- Stops a cell that is put in backwards from touching the lamp's positive contact. A cell the right way round must still connect.
- Datum: the rear face of an aluminium housing; plus is toward the cell.
- Mounting face: a flat ring from 15.3 to 17 mm diameter. The body round it has a 17.2 mm bore.
- Positive contact: 4 mm across, on the axis, tip at +0.5 mm.
- A grounded brass ring lies inside the housing, its face at −0.3 mm, from 12 mm diameter outward.
- Cells: up to 14.5 mm across in a 14.8 mm bore. Positive pip at most 5.5 mm wide and at least 1 mm high; negative end flat.
- A spring pushes a reversed cell on with up to 8 N.
- 100,000 a year, at the lowest cost.

The two ends of a cell differ in shape, so a plain insulating washer can tell them apart with no loss of voltage. It is self-adhesive PET, 1 mm thick, with hole and outline cut in one stroke of a steel-rule die.

Its front face stands 0.5 mm beyond the contact. The shortest pip, 1 mm, still reaches the contact with 0.5 mm to spare. A flat end stops 0.5 mm short. If the washer sags under the spring, it lands on the brass ring after 0.3 mm, and 0.2 mm of gap remains.

The 7 mm hole leaves 0.75 mm round the widest pip, more than the cell's play in its bore. The outside is 16.4 mm, which fits the 17.2 mm bore and gives a glue band 0.55 mm wide. The band is narrow, but a cell can only press the washer onto its seat. The web of 4.7 mm is easy to die-cut.

CAD program (OpenSCAD, mm):

```openscad
// Polarity guard. Self-adhesive, and proud of the positive contact: a cell's pip reaches through it, the flat end of a reversed cell does not.

$fn = 96;

guard_d = 16.4;
guard_bore = 7;
guard_t = 1;

eps = 0.01;

module guard() {
    difference() {
        cylinder(d = guard_d, h = guard_t);
        translate([0, 0, -eps])
            cylinder(d = guard_bore, h = guard_t + 2 * eps);
    }
}

guard();
```
